A pallet truck's lift shaft is a sleeve of 52 mm diameter that rocks through 31° with a pin fixed in its 25 mm bore. The pin's ends run in dry, filament-wound bushes.

From the pin's inner end, the bushes lie at 0 to 20 mm and at 140.5 to 160.5 mm, both 25 mm bore. The sleeve lies between, from 22 to 138.5 mm, and has M5 set screws at 53 and 106 mm. A push rod loads the sleeve with 35 kN at 106 mm, and the outer bush takes up to 26 kN. The pin may not pass either bush's outer face.

In service it can be reached and removed only from the outer end, perhaps after years in dust. 600 a year are needed.

Dry bushes last only against a hard, smooth surface, so this pin is 42CrMo4, turned, hardened and ground to 24.96 mm. It is 160.5 mm long, flush with both bushes.

It bends most where it leaves the sleeve: 26 kN at 12 mm from the middle of the outer bush is 312 Nm, or about 200 MPa on 25 mm. That is light work for this steel.

The set screws need a seat that they can't slip from and burrs that don't jam the pin. Two turned grooves, 5.4 mm wide and 1 mm deep, lie under them at 53 and 106 mm. Both are inside the sleeve, which stiffens the pin there, and away from the bushes.

The outer end has an M8 thread, 12 mm deep. A screw in it draws the pin out. Both ends are chamfered 0.7 mm, so they enter the bushes without scraping them.

The model, in CadQuery:

```python
"""Shaft pin. A screw in its outer end draws it out."""

from math import radians, tan
import cadquery as cq

WEB_X = 167
WEB_T = 20
WEB_MID = WEB_X + WEB_T / 2
FORK_X = 230
RIB_X = 54.5
SHAFT_START = 146
SIDE_GAP = 2
HEEL_CHEEK_T = 20
CHEEK_X = FORK_X + RIB_X - HEEL_CHEEK_T
INNER_CHEEK_X = SHAFT_START - SIDE_GAP - HEEL_CHEEK_T
PITCH = {3: 0.5, 4: 0.7, 5: 0.8, 6: 1, 8: 1.25, 10: 1.5, 12: 1.75, 18: 1.5}
GROOVE_W = 5.4
GROOVE_DEPTH = 1
PIN_PLAY = 0.04


def slope(angle):
    return tan(radians(angle))


def turned(*corners):
    """A half section (radius, z), revolved about z."""
    return cq.Workplane("XZ").polyline(corners).close().revolve(360, (0, 0, 0), (0, 1, 0))


def tapped(size, depth):
    """A blind thread; its core hole runs three pitches deeper."""
    core_r = round(size - PITCH[size], 1) / 2
    core_depth = depth + 3 * PITCH[size]
    return turned(
        (0, 0),
        (size / 2, 0),
        (size / 2, -depth),
        (core_r, -depth),
        (core_r, -core_depth),
        (0, -core_depth - core_r / slope(59)),
    )


SHAFT_PIN_L = CHEEK_X + HEEL_CHEEK_T - INNER_CHEEK_X
SHAFT_SCREWS_X = (WEB_MID, FORK_X)


def pin(d, length, *grooves):
    """A hardened pin; set screws seat in its grooves."""
    r, floor = (d - PIN_PLAY) / 2, d / 2 - GROOVE_DEPTH
    notches = [c for z in grooves for c in ((r, z - GROOVE_W / 2), (floor, z - GROOVE_W / 2), (floor, z + GROOVE_W / 2), (r, z + GROOVE_W / 2))]
    return turned((0, 0), (r - 0.7, 0), (r, 0.7), *notches, (r, length - 0.7), (r - 0.7, length), (0, length))


drilled = True

piece = pin(25, SHAFT_PIN_L, *(x - INNER_CHEEK_X for x in SHAFT_SCREWS_X))
if drilled:
    piece = piece.cut(tapped(8, 12).translate((0, 0, SHAFT_PIN_L)))

result = piece
```
